Rear half of a robot's torso cover, which rides up and down on a lift. Datum: floor and centre line, y forward, mm, with the lift 40 above its lowest point.
- Front shell: meets it at y −15, with half widths of 123 at z 660, 153 at 860, 166 at 1020, 137 at 1140 and 78 at the neck, z 1207.
- Shoulder pockets: round-ended, from x ±80 outward, z 1079 to 1178; beyond x ±138 the lower edge falls at 45 degrees.
- Service hatch, flush with the shell: half width 56 at z 550, 92 at 860, 88 at 1030, 58 at 1078.
- Stop button for a 22 mm hole at z 1152, reset button for 12 mm at z 1106, both central.
- Pedestal: rim at z 597, with a notch behind, half width 80 at z 457 and 101 at the rim. At the lowest point 25 mm stays free over the rim.
- A guide bonded inside at z 676 to 688 joins both sides. Its lip hangs down to z 664.
- Inner parts reach back to y −128 below z 1072.
- 120 a year, in full view.

The shell is vacuum-formed in ABS, since 120 a year do not pay for an injection mould of this size. It leans in 3 degrees from the seam toward the back, so it leaves the mould in one pull. The wall is 2.9 mm.

One router pass cuts pockets, hatch and lower edge. The side hem lies at z 676, which leaves 39 mm over the rim when the torso is right down. The guide's lip hangs 12 mm lower and leaves 27, just over the 25 that must stay free. Behind, a tail runs on to z 570 and enters the pedestal's notch.

The hatch opens through the tail's lower end, so two strips about 27 mm wide are all that remains beside it. They are the weak place, and the bonded guide just above ties them together.

The button holes are 22.3 and 12.3 mm and are drilled square to the curved surface, so that each button sits square. The stop button's collar is 36 mm wide, and the shell curves away from it by 1 to 2 mm above and below; it needs a ring shaped to that curve under it.

CAD program (FreeCAD, mm):

```python
"""Back torso shell."""

import math

import FreeCAD as App
import Part
from FreeCAD import Vector

RIGHT, LEFT = 1, -1
BACK = -1
PARTING, DRAFT = -15, 3  # formed covers part in a front and a back half
TORSO = tuple((*row, PARTING) for row in (
    (530, 117, -134, 137, 4.6, 3.8), (660, 123, -147, 142, 4.0, 3.7), (760, 138, -160, 150, 3.3, 3.3), (860, 153, -170, 156, 2.8, 3.1),
    (950, 164, -175, 155, 2.6, 3.0), (1020, 166, -173, 143, 2.5, 2.9), (1080, 151, -164, 125, 2.4, 2.8), (1140, 137, -148, 110, 2.4, 2.8),
    (1180, 133, -119, 106, 2.6, 3.1), (1195, 112, -101, 84, 2.5, 2.6), (1207, 78, -80, 64, 2.2, 2.2), (1228, 14, -30, 0, 2, 2)))
TORSO_WALL = 2.9
PARTING_GAP = 0.2
COLLAR_Z = 1207
HEM_Z = 676
TAIL_Z = 570
TAIL = ((58, TAIL_Z - 6), (85, 580, 30), (101, HEM_Z, 12))  # x, z and corner radius
PANEL = ((56, TAIL_Z - 20), (92, 860, 1500), (88, 1030, 90), (58, 1078, 48))
RECESS = ((200, 1178), (80, 1178, 42), (80, 1079, 44), (138, 1079, 20), (166, 1051, 12), (200, 1051))
STOP_Z = 1152
RESET_Z = 1106


def mirrored(points):
    """An outline that is symmetric about its second axis, from its right half."""
    return [*points, *((-p[0], *p[1:]) for p in reversed(points))]


def outline(points, y):
    """A face across Y through corners (x, z) or (x, z, radius)."""
    ends = []
    for before, corner, after in zip((points[-1], *points), points, (*points[1:], points[0])):
        at = Vector(corner[0], y, corner[1])
        a = (Vector(before[0], y, before[1]) - at).normalize()
        b = (Vector(after[0], y, after[1]) - at).normalize()
        half, radius = a.getAngle(b) / 2, corner[2] if len(corner) > 2 else 0
        middle = at + (a + b).normalize() * (radius * (1 / math.sin(half) - 1)) if radius else None
        reach = radius / math.tan(half)
        ends.append((at + a * reach, middle, at + b * reach))
    edges = []
    for (start, middle, end), following in zip(ends, (*ends[1:], ends[0])):
        if middle:
            edges.append(Part.Arc(start, middle, end).toShape())
        edges.append(Part.LineSegment(end, following[0]).toShape())
    return Part.Face(Part.Wire(edges))


def prism(points, start, end):
    """An outline in x and z, extruded along Y."""
    return outline(points, start).extrude(Vector(0, end - start, 0))


def rod(at, out, d, start, end):
    """A cylinder along the outward direction of a site."""
    return Part.makeCylinder(d / 2, end - start, at + out * start, out)


def stations(rows, step):
    """Rows at even steps, on curves that pass through the given rows and never overshoot them."""
    runs = [math.hypot(b[0] - a[0], max(abs(v - u) for u, v in zip(a[1:4], b[1:4]))) for a, b in zip(rows, rows[1:])]
    rates = [[(v - u) / h for u, v in zip(a, b)] for a, b, h in zip(rows, rows[1:], runs)]
    slopes = [rates[0], *([2 * p * q / (p + q) if p * q > 0 else 0 for p, q in zip(a, b)] for a, b in zip(rates, rates[1:])), rates[-1]]
    out, count = [], 6 * max(round(sum(runs) / step / 6), 2) + 1  # at these counts a loft stays cubic
    for i in range(count + 1):
        s, k = i * sum(runs) / count, 0
        while k < len(runs) - 1 and s > runs[k]:
            s, k = s - runs[k], k + 1
        t, h = s / runs[k], runs[k]
        out.append([(1 + 2 * t) * (1 - t) ** 2 * a + t * (1 - t) ** 2 * h * p + t * t * (3 - 2 * t) * b + t * t * (t - 1) * h * q
                    for a, b, p, q in zip(rows[k], rows[k + 1], slopes[k], slopes[k + 1])])
    return out


def girths(rows, step, half):
    """For each station, the point of its section at an angle. A formed half leans in from the parting by its draft."""
    def girth(row, lean):
        along, width, low, high, n_low, n_high, mid = row

        def point(turn):
            c, s = math.cos(turn), math.sin(turn)
            n, reach = (n_high, high - mid) if s > 0 else (n_low, mid - low)
            r = (abs(c) ** n + abs(s) ** n) ** (-1 / n)
            return Vector((width - lean * reach * r * half * s) * r * c, mid + reach * r * s, along)
        return point

    even = stations(rows, step)
    return [girth(row, math.tan(math.radians(DRAFT)) * min(math.hypot(1, (b[1] - a[1]) / (b[0] - a[0])), 1.5))
            for row, a, b in zip(even, even[:1] * 2 + even, even[2:] + even[-1:] * 2)]


def skin(rows, depth, step, half, count=36):
    """A smooth upright solid through the rows; with a depth, what lies so far under its surface."""
    net = [[point((k + 3.5) * math.tau / count) for k in range(count)] for point in girths(rows, step, half)]
    wires = []
    for i, loop in enumerate(net):
        before, after = net[max(i - 1, 0)], net[min(i + 1, len(net) - 1)]
        loop = [p - (loop[(k + 1) % count] - loop[k - 1]).cross(after[k] - before[k]).normalize() * depth for k, p in enumerate(loop)]
        if i in (0, len(net) - 1):
            level = sum(q.z for q in loop) / count
            loop = [Vector(p.x, p.y, level) for p in loop]
        curve = Part.BSplineCurve()
        curve.interpolate(Points=loop, PeriodicFlag=True, Parameters=[float(k) for k in range(count + 1)])
        wires.append(Part.Wire([curve.toShape()]))
    return Part.makeLoft(wires, True, False, False, 8)


def on_skin(rows, half, x, z):
    """The point on the front or back of an upright skin at x and z, and the direction out of the face."""
    def spot(across, height):
        below, above = next((a, b) for a, b in zip(loops, loops[1:]) if b(0).z > height)
        share, low, high = (height - below(0).z) / (above(0).z - below(0).z), 0, half * math.pi
        for _ in range(30):
            turn = (low + high) / 2
            p = below(turn) * (1 - share) + above(turn) * share
            low, high = (turn, high) if p.x > across else (low, turn)
        return p

    loops = girths(rows, 4, half)
    out = (spot(x, z + 4) - spot(x, z - 4)).cross(spot(x + 4, z) - spot(x - 4, z)) * half
    return spot(x, z), out.normalize()


def torso_skin(half, depth=0):
    return skin(TORSO, depth, 16, half)


def half_space(half, low, high):
    a, b = sorted((PARTING + half * PARTING_GAP / 2, half * 400))
    return Part.makeBox(1200, b - a, high - low, Vector(-600, a, low))


def torso_trims():
    """What the router takes out of a torso shell, as outlines in x and z."""
    trims = [[(hand * x, *rest) for x, *rest in RECESS] for hand in (RIGHT, LEFT)]
    trims.append(mirrored(PANEL))
    trims += [[(hand * x, *rest) for x, *rest in (*TAIL, (170, HEM_Z), (170, TAIL[0][1]))] for hand in (RIGHT, LEFT)]
    return trims


def button_sites():
    return [on_skin(TORSO, BACK, 0, z) for z in (STOP_Z, RESET_Z)]


half = BACK

shell = torso_skin(half).common(half_space(half, TAIL_Z, COLLAR_Z))
for trim in torso_trims():
    shell = shell.cut(prism(trim, -300, 300))
shell = shell.cut(torso_skin(half, TORSO_WALL))
for (at, out), d in zip(button_sites(), (22, 12)):
    shell = shell.cut(rod(at, out, d + 0.3, -12, 5))

result = shell.removeSplitter()
Part.show(result)
```
